- Closes the back of a robot's roll drive and carries its motor, a shaft bearing and the posts of a second motor plate.
- Datum: roll axis, y up, front face at zero.
- In front: housing walls that take M5 screws and 4 mm dowels near x = ±50 to 54, y = -24 to 14.
- Bearing on the axis: 15 x 24 x 5 mm, fitted from the front; a 15 mm tube passes through.
- Motor behind, centred 51.8 mm up: pilot 50 mm, four M4 screws from its own side on a 70 mm circle. It shifts 0.75 mm each way, up and down, to tighten a belt; peak pull 133 N.
- Three posts behind at (±44, 33) and (-7, -34), each with a 10 mm spigot 3 mm long and an M5 screw.
- Room: a hood of 64 mm radius about y = 24, floor at y = -50.
- For 150 robots a year.

Bearing, motor and posts all need places fixed to one another, so they share one plate. I cut its outline from 12.7 mm 6061 and mill the seats. The outline follows the housing's walls and rises to 85.5 mm over the motor, inside the hood.

The bearing's seat is 24.02 mm and 5 mm deep, with a 21 mm hole behind it that clears the tube. For the motor I cut a slot 50.1 mm wide instead of a round bore, 1.5 mm longer than wide. The motor is guided sideways but can move to tighten its belt. Its M4 threads go through the plate. Some 14 mm of metal remain between slot and bearing.

Four M5 screws hold the plate, and two dowels at (±54, -6) bring the bearing back to its place after a belt change. With two round holes of 4.02 mm, 108 mm apart, the plate would go on only if its spacing and the housing's agreed within 0.02 mm, and separate milling doesn't surely hold that. So only the hole at x = -54 is round; the one at x = 54 is a slot 4.02 mm wide and 6 mm long, lying along x. The round one places the bearing and the slot only stops the plate from turning. The posts stand in 10 mm counterbores over M5 threads.

CAD program (CadQuery, mm):

```python
"""Roll motor plate."""

import math
import cadquery as cq

CLEAR = {3: 3.4, 4: 4.5, 5: 5.5, 6: 6.6, 8: 9, 12: 13.5}
PLAY = 0.02  # taken off a pilot; room for retaining compound at a bearing's seat
GRIP = 0.02  # a dowel's hole is so much smaller where it stays, and so much larger in the piece that comes off
MOTOR_PILOT, MOTOR_CIRCLE, MOTOR_SCREW = 50, 70, 4
MOTOR_SLIDE = 0.75  # of a motor with plain holes, each way on its screws
LEAST_BORE = 21
BELT_PITCH, BELT_TEETH, BELT_DRIVER, BELT_DRIVEN = 3, 74, 30, 48


def centres(pitch, teeth, driver, driven):
    """The distance between the axes at which the belt is taut."""
    free = pitch * (teeth - (driver + driven) / 2)
    step = pitch * (driven - driver) / math.tau
    return round((free + math.sqrt(free ** 2 - 8 * step ** 2)) / 4, 1)


def mirrored(points):
    return points + [(-x, y) for x, y in points[::-1]]


ROLL_SIDE, ROLL_CROWN = [(30, -47), (62, -30), (62, 24), (55, 50)], [(33, 56), (31, 77), (24, 82), (8, 85.5)]  # half the outline of the housing's walls, and what the motor's plate adds to it
ROLL_PLATE_T, ROLL_PLATE_SCREWS, ROLL_DOWELS, ROLL_DOWEL = 12.7, mirrored([(50, -24), (54, 14)]), mirrored([(54, -6)]), 4
DOWEL_FLOAT = 1  # each way; one dowel of the pair stands in a slot
POSTS = [(-44, 33), (44, 33), (-7, -34)]
POST_PILOT = 10
POST_SPIGOT = 3
TUBE_BEARING = (15, 24, 5)
TUBE_SEAT = TUBE_BEARING[1] + PLAY


def rounded_polygon(points, corner):
    return cq.Sketch().polygon(points + points[:1]).vertices().fillet(corner)


def roll_plate_outline():
    return rounded_polygon(mirrored(ROLL_SIDE + ROLL_CROWN), 6)


motor_axis = (0, centres(BELT_PITCH, BELT_TEETH, BELT_DRIVER, BELT_DRIVEN))
motor_pilot = MOTOR_PILOT + 0.1
motor_square = MOTOR_CIRCLE / math.sqrt(2)
dowel_hole = ROLL_DOWEL + GRIP

plate = (
    cq.Workplane("XY")
    .placeSketch(roll_plate_outline())
    .extrude(-ROLL_PLATE_T)
    .pushPoints([(0, 0)])
    .cboreHole(LEAST_BORE, TUBE_SEAT, TUBE_BEARING[2])
    # A motor of the hood slides in it, away from the roll axis, to tighten its belt.
    .pushPoints([motor_axis])
    .slot2D(2 * MOTOR_SLIDE + motor_pilot, motor_pilot, 90)
    .cutBlind(-ROLL_PLATE_T)
    .pushPoints([motor_axis])
    .rect(motor_square, motor_square, forConstruction=True)
    .vertices()
    .hole(MOTOR_SCREW)
    .pushPoints(ROLL_PLATE_SCREWS)
    .hole(CLEAR[5])
    .pushPoints([ROLL_DOWELS[1]])
    .hole(dowel_hole)
    # For the dowel at x = 54: it lies along the line through both.
    .pushPoints([ROLL_DOWELS[0]])
    .slot2D(2 * DOWEL_FLOAT + dowel_hole, dowel_hole)
    .cutBlind(-ROLL_PLATE_T)
    .pushPoints(POSTS)
    .hole(5)
)

post_pilots = (
    cq.Workplane("XY", origin=(0, 0, -ROLL_PLATE_T))
    .pushPoints(POSTS)
    .circle(POST_PILOT / 2)
    .extrude(POST_SPIGOT + 0.2)
)

result = plate.cut(post_pilots)
```
